A magnetic pickup must stand behind a vertical steel string, held from the side of a mast. From the mast's axis, the 0.8 mm string runs 47.5 mm forward and about 49 mm out. The mast is 30 mm square, and the slot in the middle of its side face takes M5 slot nuts. The pickup has two M4 pole screws, 21 mm apart along the string and 48.5 mm out, with heads 2.2 mm high. Its cup, 49.5 mm long and 14 mm deep, lies behind and takes two 2.2 mm screws 43 mm apart. The gap from pole head to string must be adjustable from 2 to 6 mm, by hand from behind the mast, while the string sounds. A tuner block begins 29.5 mm above the pickup's middle. The pickup weighs well under 100 g. Make four a year, to serve either side of the mast.

Adjustment shapes this part more than load does. It is an angled strap of PETG, 7 mm thick: a face behind the string and a leg along the mast's side.

Two slots in the leg are 10 mm long for M5 screws, which gives 5 mm of travel and covers the 2 to 6 mm gap. Standing 28 mm apart, the screws hold the face at its angle once they are tight, but they don't keep it square to the string as it slides, since each runs freely in its own slot. If one slot slides 1 mm further than the other, the gaps at the two poles, 21 mm apart, differ by 0.75 mm, so both gaps must be matched before the screws are tightened. The leg runs on behind the mast and ends in a turned-out tab, so the fingers that set the gap stay away from the string.

The strap is 56 mm high, enough for the 49.5 mm cup and still 1.5 mm below the tuner block. It is symmetrical about its middle, so turned over it serves the other side.

It is printed solid on its edge, so the layers run round the bend instead of splitting there. The slots' corners are sloped to print without support.

The model, in FreeCAD:

```python
"""Pickup bracket."""

import FreeCAD as App
import Part
from FreeCAD import Vector

MAST = 30
HALF = MAST / 2
M5_CLEAR = 5.5
STRAP_T, STRAP_TAB, STRAP_TAB_T = 7, 31, 5
GAP_SLOT = 4.5
PICKUP_SLOT_Y = 1
PICKUP_X = 48.5
PICKUP_H = 56
PICKUP_FRONT = -40
PICKUP_END = 67
PICKUP_REAR = 60
PICKUP_BEND = 8
PICKUP_SCREWS = 28
POLE_PITCH = 21
CUP_SCREWS = 43
SMALL_CLEAR = 2.5


def upright_edges(shape, points):
    """The edges along z, centred on z = 0, at the given (x, y) points."""
    return [e for e in shape.Edges
            if any((e.CenterOfMass - Vector(x, y, 0)).Length < 1e-3 for x, y in points)]


def strap(height, front, end, rear, bend, screws, slot_y):
    """A coil bracket: the face behind the string, a slotted leg on the mast and a finger tab; turned over, it serves the left side."""
    inner = HALF + STRAP_T
    plan = [(HALF, front), (end, front), (end, front + STRAP_T), (inner, front + STRAP_T), (inner, rear - STRAP_TAB_T),
            (STRAP_TAB, rear - STRAP_TAB_T), (STRAP_TAB, rear), (HALF, rear)]
    outline = Part.makePolygon([Vector(x, y, -height / 2) for x, y in plan + plan[:1]])
    bracket = Part.Face(outline).extrude(Vector(0, 0, height))
    bracket = bracket.makeFillet(bend, upright_edges(bracket, [(HALF, front)]))
    bracket = bracket.makeFillet(bend - STRAP_T, upright_edges(bracket, [(inner, front + STRAP_T)]))
    bracket = bracket.makeFillet(1, upright_edges(bracket, [p for p in plan if p[0] >= STRAP_TAB]))

    slots = []  # their sloped corners print without support
    a, b, c = (GAP_SLOT + M5_CLEAR) / 2, M5_CLEAR / 2, 1.5
    corners = [(-a + c, -b), (a - c, -b), (a, -b + c), (a, b - c),
               (a - c, b), (-a + c, b), (-a, b - c), (-a, -b + c)]
    for z in (-screws / 2, screws / 2):
        outline = Part.makePolygon([Vector(HALF, slot_y + u, z + v) for u, v in corners + corners[:1]])
        slots.append(Part.Face(outline).extrude(Vector(STRAP_T, 0, 0)))
    return bracket.cut(slots)


bracket = strap(PICKUP_H, PICKUP_FRONT, PICKUP_END, PICKUP_REAR, PICKUP_BEND, PICKUP_SCREWS, PICKUP_SLOT_Y)
holes = []
for pitch, diameter in ((POLE_PITCH, 4.5), (CUP_SCREWS, SMALL_CLEAR)):
    for z in (-pitch / 2, pitch / 2):
        holes.append(Part.makeCylinder(diameter / 2, STRAP_T, Vector(PICKUP_X, PICKUP_FRONT, z), Vector(0, 1, 0)))

result = bracket.cut(holes)
Part.show(result)
```
